- Three of these run front to back at the top of a kitchen machine's welded frame, and carry what is bolted through the worktop. 900 a year.
- Datum: the rail's front end. The frame is 772.8 mm deep.
- Uprights 30 mm square stand under both ends. Cross rails, 30 mm square, butt against its sides there, except at the front between the left and middle rails. The worktop lies on top.
- M8 bolts come from above into threaded bushes, 14 mm across and 30 long, flush above and below. On the left rail they stand at 320 and 392 mm; on the other two at 244 and 648.
- One part should serve all three places.
- Worst load: 1.2 kN downward, two thirds on the bolt at 244 and one third on that at 648.
- Steam and wash water reach it; it is welded to its neighbours.

The neighbours are 30 mm square and the bushes 30 long, so a 30 × 30 × 2 tube fits flush everywhere. I saw it to 772.8 in 304, which welds well and stands the wash water.

Each rail gets all four holes, at 244, 320, 392 and 648, drilled through top and bottom walls. One part then fits left, middle and right, and the two holes without a bush vent the tube during welding. They are 14.2 for the 14 mm bushes. A bush right through the tube lets a bolt pull on both walls, and keeps it from crushing the section.

Strength, with the ends taken as free: 800 N at the front bolt and 400 N at the rear one give 612 N × 229 mm = 140 N m at the front one. With the holes taken off, the section has about 1,130 mm³, so it sees about 124 MPa. 304 yields at about 210.

CAD program (CadQuery, mm):

```python
"""Top rail, drawn standing: z runs rearward from its front end, and x is up in the machine."""

import cadquery as cq

HALF_W, HALF_D = 360, 400
SKIN = 1.2
OPENING = (-329, 191)  # left and right sides of the door opening, from the machine's middle
TUBE, TUBE_WALL, TUBE_R, RAIL_BUSH_D = 30, 2, 3, 14
FRAME_X = (-(HALF_W - SKIN - TUBE / 2), OPENING[1] + TUBE / 2, HALF_W - SKIN - TUBE / 2)
FRAME_FRONT, FRAME_REAR = -374, HALF_D - SKIN
RAIL_L = FRAME_REAR - FRAME_FRONT
TILT_Y = -18
BASE_BOLTS = [(x, y) for x in FRAME_X[1:] for y in (-130, 274)]
POST_BOLT_Y = (-36, 36)

POST_BOLTS = [(FRAME_X[0], TILT_Y + dy) for dy in POST_BOLT_Y]
RAIL_HOLES = sorted({y - FRAME_FRONT for _, y in BASE_BOLTS + POST_BOLTS})


def square_bar(size, radius, length):
    return cq.Workplane("XY").rect(size, size).extrude(length).edges("|Z").fillet(radius)


def square_tube(length):
    bore = square_bar(TUBE - 2 * TUBE_WALL, TUBE_R - TUBE_WALL, length)
    return square_bar(TUBE, TUBE_R, length).cut(bore)


rail_holes = (
    cq.Workplane("YZ")
    .pushPoints([(0, z) for z in RAIL_HOLES])
    .circle((RAIL_BUSH_D + 0.2) / 2)
    .extrude(TUBE, both=True)
)
rail = square_tube(RAIL_L).cut(rail_holes)

result = rail
```
